- Bulkhead on the rear end of a finned heat sink. Warm air must leave between the fins and not turn back to the fan below.
- Datum: mid-width, on top of the sheet-metal shelf that carries the sink; z up.
- Sink's end: fins from z 6 to 25 between legs at x ±66.7 to ±69.2; solid base from z 25 to 36. Below the fins is an open air space.
- Case walls at x ±102.5; deck's underside at z 61.5, out to x ±86.8. From x ±87.3 to the walls a gutter lies overhead, its underside at z 67.7.
- The deck comes down from above with ribs 1.8 mm wide and 8 mm deep at x ±9, ±27 and ±46.
- The lid's tail swings through, within x ±6.5 and above z 43.6.
- A braided cable passes at x 90, z 27, and is laid in from the side.
- Only fan pressure acts on it. The sink may reach 85 °C.
- Yearly need: 3,000.

Nothing but air pushes on this wall, so a film is enough. I cut it from 0.8 mm flame-retardant polycarbonate, which keeps its shape at 85 °C. A steel-rule die cuts the whole outline in one stroke and costs little for 3,000 a year.

The film is 204 mm wide and, between its ends, 61.2 mm high, so it stands on the shelf and leaves 0.5 mm at the case walls and 0.3 mm under the deck. Beyond the deck's edges, though, a straight top at that height stops 6.5 mm short of the gutter, over some 15 mm at each end, and lets warm air pass there and down to the fan. So both ends rise to z 67.4 from x ±88 outward, 0.3 mm under the gutter and 1.2 mm clear of the deck's edges. Its window runs from z 6 to 33 between the legs. The strip below closes the air space under the fins, which would otherwise let air escape without cooling them. The 3 mm strip above z 33 and the legs' ends give the adhesive its land.

All notches are open at an edge, because the deck, the tail and the cable arrive after the film is in place. Those for the ribs are 4 mm wide, which forgives 1.1 mm at each side. The tail's is 16 mm wide and reaches down to z 42.5. With the lid shut it leaves 16 × 18.7 = 299 mm² open, and the cable's notch is 17.5 × 10 = 175 mm², less the cable; warm air can turn back to the fan through both. So a U of closed-cell silicone sponge, 28 mm high, must stand on the sink against the film's front, round the tail's notch: its legs from x ±11 to ±17, its back 15 mm from the film, where the tail, which reaches 12 mm, stays clear. The deck squeezes it as it comes down. A pad of the same sponge, slit from the side for the cable, must be glued over the cable's notch on the film's rear face. Corners have 1 mm radii, so that no tear starts there. The model below still lacks the sponge U and the cable's pad.

The part in CadQuery (millimetres):

```python
"""Exhaust baffle."""

import cadquery as cq

WALL = 2.5
GAP = 0.3
HALF = 105  # half the case's width
SKIN = HALF - WALL  # inner face of the flanks
FILM = 0.8
CRADLE_X = 84.5
SHELF_Z = 101
SINK_Z = 137
SINK_BASE = 11
FIN_H = 19
SINK_LEG_X = 66.7
DECK_Z = 165
DECK_RIBS = (-46, -27, -9, 9, 27, 46)
DECK_RIB_H = 8
GUTTER_Z = 168.7  # underside of the gutters beyond the deck's edges
END_X = 88  # the ends rise from here outward, clear of the deck


def patch(x0, x1, y0, y1):
    return (
        cq.Workplane("XY")
        .center((x0 + x1) / 2, (y0 + y1) / 2)
        .rect(abs(x1 - x0), abs(y1 - y0))
        .extrude(FILM)
    )


def exhaust_baffle():
    """A bulkhead behind the sink, to send the air out between the fins and keep it from the fan.

    Drawn flat: y is the height, and the shelf's top lies at y = 101.
    """
    top, x = DECK_Z - WALL - GAP, SKIN - 0.5
    ribs = (
        cq.Workplane("XY")
        .pushPoints([(rib, top) for rib in DECK_RIBS])
        .rect(4, 2 * DECK_RIB_H)
        .extrude(FILM)
    )
    return (
        patch(-x, x, SHELF_Z, GUTTER_Z - GAP)
        .cut(patch(-END_X, END_X, top, GUTTER_Z))  # for the deck, between the raised ends
        .cut(patch(-SINK_LEG_X, SINK_LEG_X, SINK_Z - SINK_BASE - FIN_H, SINK_Z - 3))
        .cut(ribs)  # for the deck's ribs
        .cut(patch(-8, 8, 143.5, top))  # for the cover's tail
        .cut(patch(CRADLE_X, x, 123, 133))  # for the cover's leads
        .edges("|Z")
        .fillet(1)
    )


result = exhaust_baffle()
```
